Children tighten this knob with their fingers to fix the tilt of a toy arm's gripper, and loosen it again many times. It works on a steel M2.5 bolt that can't turn and that stands 3.5 mm out of a flat sleeve face 11.2 mm across; the knob bears on that face and must pull the bolt with at least 10 N. It has 7.2 mm of room in radius, where the arms of the gripper's hub swing past when the gripper is rolled, no sharp end may be left in reach, and 50,000 are needed a year.

A thread cut in plastic would wear with all that turning, so the knob holds a standard steel M2.5 nut. The body is ABS, moulded round a pocket 5.1 mm across flats, with a crush rib on each of its six flats that the nut is pressed between. A standard nut may measure anything from 4.82 to 5.00 mm: a plain pocket of 4.96 mm would grip only the largest, and the smallest would sit 0.14 mm loose and could drop out in a child's hand. The ribs are 0.2 mm high and leave 4.70 mm between opposite ones, so the smallest nut crushes each by 0.06 mm and the largest by 0.15 mm, with 0.05 mm left beside them for the crushed plastic. Their outer ends slope, to let the nut in. The pocket opens outward. Tightening then pulls the nut onto the 1.2 mm floor, where a nut put in from below would be drawn out.

Floor and 2 mm nut use 3.2 of the bolt's 3.5 mm, so the thread is fully engaged and 0.3 mm stands through. The knob is 4.4 mm high, and its fluted recess leaves the bolt's end 0.9 mm below the rim, out of a finger's way.

At 11.2 mm across, it matches the sleeve's face and bears on all of it. So wide a face rubs at a mean radius of 4.0 mm and takes most of the twist. With friction of 0.4 between the ABS faces and 0.15 in the thread, which acts like a lever of 0.26 mm, a pull of 10 N needs 10 × (0.26 + 0.4 × 4.0) = 19 mN m. Fingers that pinch the knob with 10 N and grip it at 0.4 give 2 × 0.4 × 10 × 5.6 = 45 mN m, over twice the need.

CAD program (OpenSCAD, mm):

```openscad
/*
Pitch knob. A thumb nut on the bolt's axis: it bears on the sleeve's face, which lies at z = 17.1, and its pocket opens toward +z.
*/

$fn = 96;
eps = 0.01;

LEAD_IN = 0.3;
// the pocket's play across the largest nut's flats, and the height of the crush ribs that take it up
NUT_PLAY = 0.1;
RIB = 0.2;
// the M2.5 nut's width across flats, and the heights of the sleeve's face and of the nut's seat
BOLT_HEAD = 5;
SLEEVE_TOP = 17.1;
NUT_SEAT = 18.3;

top = NUT_SEAT + 3.2;
flat = (BOLT_HEAD + NUT_PLAY) / 2;  // from the axis to each flat of the pocket
mouth = top - 1.2;
deep = mouth - 2 * LEAD_IN;

function polar(radius, angle) = radius * [cos(angle), sin(angle)];

module hexagon(flats) {
    circle(r = flats / sqrt(3), $fn = 6);
}

module ribs() {
    for (a = [30:60:330])
        polygon([polar(flat - RIB, a), polar(flat + RIB, a - 10), polar(flat + RIB, a + 10)]);
}

// A cored hole with a lead-in at its lower end.
module hole(radius, mouth, bottom) {
    rotate_extrude()
        polygon([
            [0, mouth - eps],
            [radius + LEAD_IN + eps, mouth - eps],
            [radius, mouth + LEAD_IN],
            [radius, bottom + eps],
            [0, bottom + eps]
        ]);
}

difference() {
    rotate_extrude()
        polygon([[0, SLEEVE_TOP], [5.6, SLEEVE_TOP], [5.55, top - 0.5], [5.1, top], [0, top]]);

    translate([0, 0, mouth])
        linear_extrude(height = top - mouth + eps)
            polygon([for (k = [0:19]) polar(k % 2 == 1 ? 3.2 : 4.4, 18 * k)]);

    // the steel nut is pressed in here
    translate([0, 0, NUT_SEAT])
        linear_extrude(height = mouth - NUT_SEAT + eps)
            difference() {
                hexagon(BOLT_HEAD + NUT_PLAY);
                ribs();
            }

    // slopes the ribs' outer ends
    translate([0, 0, deep])
        cylinder(h = mouth - deep + eps, r1 = BOLT_HEAD / 2 - LEAD_IN, r2 = BOLT_HEAD / 2 + eps / 2);

    hole(1.35, SLEEVE_TOP, NUT_SEAT);
}
```
